This housing carries a turning water joint and its worm drive on a firefighting monitor. Two per robot, 240 a year. Heights are from its fixed face, along the joint's axis.

- Hollow spindle, 70 across at the bottom, sealed by a ring 70 x 81 x 4.2. Bearings 75 x 95 x 10, sealed on both sides, from 14 and 75 x 115 x 13 from 49.
- Worm wheel, 106 across, centred at 34.
- Worm, 29 across, at the same height and 62.5 off the axis. It runs in two 12 x 32 x 10 bearings, 101 between outer faces, with about 1 of shims between them and the gearmotor's pilot, and its 12 mm end comes out for a spanner.
- Gearmotor, 54 square: 32 pilot, 6 long; four M4 on a 42 square.
- M8 proximity switch facing the wheel.
- M6 grease nipple into the wheel's room.
- Fixed face: four M8 screws on a 120 circle, and an O-ring 76 x 2.5. The screws' pattern is turned 60 degrees between the robot's two joints, so the face needs six even threads to serve both.

Water reaches 12 bar and pushes the spindle out with 4.6 kN against a screwed cover. Seal leakage must not reach the bearings.

Bearings, seal and worm must all hold their places to each other, so I mill one block of 6061-T6, 60 mm high. Hard anodising protects the wet bores.

The main bore steps outward from below: 70.3 mm for the spindle, a seal groove, 95.02, 110 and 115.02 mm. The spindle and its bearings go in from the top. The seats are sliding fits, so no pressing goes through the balls.

Between seal and lower bearing a 90 mm chamber opens to two 4 mm weep holes, where leakage runs out. The bearing's face closes the chamber, so leakage can still wet it, and only the bearing's own seals keep water from the balls.

The body is 144 mm across. That fits a ring of eight M5 cover threads outside the upper seat; on average each takes 4.6 / 8 = 0.6 kN.

A box on one side holds the worm. A single 32.02 mm bore from the motor's face takes the pilot and both worm bearings, which keeps them in line. At its blind end a small hole with a tapered lead-in lets the worm's sealed end out.

The worm's bore reaches height 50 and cuts through the shoulder under the upper bearing, at 49. Of a full shoulder it would leave a sliver, 17 mm long and under 0.9 mm thick, which could break off into the gears. So I mill the shoulder away over the worm, 40 mm long and 4 mm deep, out to the bearing's seat. At the ends of this gap the shoulder is 1.4 to 3.2 mm thick. The thrust goes to the cover, so the shoulder can spare it.

The M8 hole under the worm ends 1.5 mm short of the worm's bore. I mill its bottom flat, for a drill's point, 2 mm long, would break through.

CAD program (build123d, mm):

```python
"""Swivel housing."""

from math import atan2, cos, degrees, radians, sin, tan
from build123d import *

COARSE = {3: 0.5, 4: 0.7, 5: 0.8, 6: 1, 8: 1.25, 10: 1.5, 12: 1.75}
SLIDING = 0.02  # clearance of a bearing's ring that is pushed on or in by hand
BOLT_PCD = 120
SWIVEL_D = 144
SWIVEL_H = 60
WORM_BOX = (-68, 50, 91)  # motor end, blind end, back
LOWER_BEARING, UPPER_BEARING, WORM_BEARING = (75, 95, 10), (75, 115, 13), (12, 32, 10)  # 6815, 16015, 7201
GEARHEAD_PILOT, WORM_SHIMS = 6, (22, 32, 1)  # DIN 988
SWIVEL_SEATS, WORM_SEATS, CAVITY_D = (14, 49), (WORM_BOX[0] + GEARHEAD_PILOT + WORM_SHIMS[2], 30), 110
SHOULDER_GAP = (40, 4)  # degrees and depth: over the worm, whose bore would leave a sliver of the upper bearing's shoulder; the cutter's round may stay in the corners
NOSE_D = 70
ROTARY_SEAL = (81, 4, 4.2)
WEEP_ROOM, WEEP_D, WEEP_ANGLES = (90, 10.5, 13.7), 4, (-60, -120)  # diameter, floor, top: what passes the seal runs out here, ahead of the bearings
SWIVEL_GROOVE, SWIVEL_TAP = (75.4, 81.8, 1.9), (14.5, 16.5)  # for an O-ring 76 x 2.5; depth of the M8 threads and of their holes, which are milled flat: the worm's bore lies 1.5 beyond one of them
MODULE = 2
WHEEL_TEETH = 50
WORM_D = 25
GEAR_D = MODULE * WHEEL_TEETH
WORM_Y, WORM_Z = (GEAR_D + WORM_D) / 2, 34
COVER_PCD = 130
COVER_ANGLES = (-40, -15, 0, 40, 140, 165, 185, 220)
GEARHEAD_HOLES = 42


def polar(origin, length, angle):
    return origin[0] + length * cos(radians(angle)), origin[1] + length * sin(radians(angle))


def bearing_to(a, b):
    return degrees(atan2(b[1] - a[1], b[0] - a[0]))


def outline(corners):
    """A face through corners (x, y) or (x, y, radius)."""
    marks = []
    for k, corner in enumerate(corners):
        here = Vector(corner[:2])
        back, ahead = ((Vector(corners[(k + step) % len(corners)][:2]) - here).normalized() for step in (-1, 1))
        if len(corner) < 3 or not corner[2]:
            marks.append([here])
            continue
        half = radians(back.get_angle(ahead)) / 2
        run, rise = corner[2] / tan(half), corner[2] / sin(half) - corner[2]
        marks.append([here + back * run, here + (back + ahead).normalized() * rise, here + ahead * run])
    edges = []
    for this, following in zip(marks, marks[1:] + marks[:1]):
        if len(this) == 3:
            edges.append(Edge.make_three_point_arc(*this))
        if (this[-1] - following[0]).length > 1e-6:
            edges.append(Edge.make_line(this[-1], following[0]))
    face = Face(Wire(edges))
    return face if face.normal_at().Z > 0 else -face


def chamfered(profile):
    """A turned profile of (diameter, z) or (diameter, z, chamfer) as plain (radius, z) points."""
    points, out = [(p[0] / 2, p[1]) for p in profile], []
    for k, point in enumerate(points):
        ends = (points[k - 1], points[(k + 1) % len(points)])
        out += [polar(point, profile[k][2], bearing_to(point, end)) for end in ends] if len(profile[k]) > 2 else [point]
    return out


def half_section(profile):
    return Plane.XZ * outline(chamfered(profile))


def groove(diameter, root, start, width):
    return [(diameter, start), (root, start), (root, start + width), (diameter, start + width)]


def ring(inner, outer, start, end, chamfer=None):
    edge = (chamfer,) if chamfer else ()
    return [(inner, start), (outer, start, *edge), (outer, end, *edge), (inner, end)]


def tapped(size, depth):
    """A blind thread with its tap drill, at the current locations."""
    CounterBoreHole((size - COARSE[size]) / 2, size / 2, depth, depth + 3 * COARSE[size])


def facing(origin, z_dir, x_dir=None):
    return Location(Plane(origin, x_dir, z_dir) if x_dir is not None else Plane(origin, z_dir=z_dir))


def revolved(profile):
    with BuildPart() as piece:
        revolve(half_section(profile), Axis.Z)
    return piece.part


def face_groove(sizes):
    """An O-ring groove in the face at the current location."""
    inner, outer, depth = sizes
    add(revolved(ring(inner, outer, -depth, 0)), mode=Mode.SUBTRACT)


LOWER_SEAT_END = SWIVEL_SEATS[0] + LOWER_BEARING[2]
LOWER_SEAT, UPPER_SEAT, WORM_SEAT = (bearing[1] + SLIDING for bearing in (LOWER_BEARING, UPPER_BEARING, WORM_BEARING))
NOSE_BORE = NOSE_D + 0.3
COVER_SCREWS = [polar((0, 0), COVER_PCD / 2, angle) for angle in COVER_ANGLES]
HOUSING_BORE = [(0, 0), (NOSE_BORE, 0), *groove(NOSE_BORE, *ROTARY_SEAL), (NOSE_BORE, WEEP_ROOM[1]), WEEP_ROOM[:2], WEEP_ROOM[::2], (LOWER_SEAT, WEEP_ROOM[2]), (LOWER_SEAT, LOWER_SEAT_END - 0.5),
                (LOWER_SEAT + 1, LOWER_SEAT_END), (CAVITY_D, LOWER_SEAT_END), (CAVITY_D, SWIVEL_SEATS[1]), (UPPER_SEAT, SWIVEL_SEATS[1]), (UPPER_SEAT, SWIVEL_H - 0.5), (UPPER_SEAT + 1, SWIVEL_H), (0, SWIVEL_H)]
WEEP_HOLES = [facing((*polar((0, 0), SWIVEL_D / 2, angle), WEEP_ROOM[1] + WEEP_D / 2), (*polar((0, 0), 1, angle), 0)) for angle in WEEP_ANGLES]
WEEP_L = (SWIVEL_D - WEEP_ROOM[0]) / 2 + 1
GREASE_NIPPLE, SWITCH_PORT = facing((*polar((0, 0), SWIVEL_D / 2, 205), WORM_Z), (*polar((0, 0), 1, 205), 0)), facing((0, -SWIVEL_D / 2, WORM_Z), (0, -1, 0))
STUB_HOLE = 12.03
STUB_LEAD_IN = (13.6, 60)  # diameter and included angle of the cone that takes in the stub's O-ring
GEARHEAD_SCREWS = [(WORM_Y + y * GEARHEAD_HOLES / 2, WORM_Z + z * GEARHEAD_HOLES / 2) for y in (-1, 1) for z in (-1, 1)]


def housing_outline():
    motor, blind, back = WORM_BOX
    with BuildSketch() as sketch:
        Circle(SWIVEL_D / 2)
        add(outline([(motor, 0), (blind, 0), (blind, back, 14), (motor, back)]))
        fillet(sketch.vertices().filter_by(lambda v: 0 < v.Y < SWIVEL_D / 2), 11)
    return sketch.sketch


with BuildPart() as piece:
    extrude(housing_outline(), SWIVEL_H)
    revolve(half_section(HOUSING_BORE), Axis.Z, mode=Mode.SUBTRACT)
    gap = half_section(ring(CAVITY_D - 2, UPPER_SEAT, SWIVEL_SEATS[1] - SHOULDER_GAP[1], SWIVEL_SEATS[1]))
    revolve(Rot(Z=90 - SHOULDER_GAP[0] / 2) * gap, Axis.Z, SHOULDER_GAP[0], mode=Mode.SUBTRACT)
    with Locations(Plane.YX):
        face_groove(SWIVEL_GROOVE)
        with PolarLocations(BOLT_PCD / 2, 6):
            CounterBoreHole((8 - COARSE[8]) / 2, 8 / 2, *SWIVEL_TAP)
    with Locations(*((x, y, SWIVEL_H) for x, y in COVER_SCREWS)):
        tapped(5, 10.5)
    with Locations(facing((WORM_BOX[0], WORM_Y, WORM_Z), (-1, 0, 0))):
        depth = WORM_SEATS[1] + WORM_BEARING[2] - WORM_BOX[0]
        CounterBoreHole(24 / 2, WORM_SEAT / 2, depth, depth + 2)
        with Locations((0, 0, -depth - 2)):
            CounterSinkHole(STUB_HOLE / 2, STUB_LEAD_IN[0] / 2, counter_sink_angle=STUB_LEAD_IN[1])
    with Locations(*(facing((WORM_BOX[0], y, z), (-1, 0, 0)) for y, z in GEARHEAD_SCREWS)):
        tapped(4, 11.2)
    with Locations(SWITCH_PORT):
        Hole(8 / 2, 20)
    with Locations(GREASE_NIPPLE):
        Hole(6 / 2, 20)
    with Locations(*WEEP_HOLES):
        Hole(WEEP_D / 2, WEEP_L)

result = piece.part
```
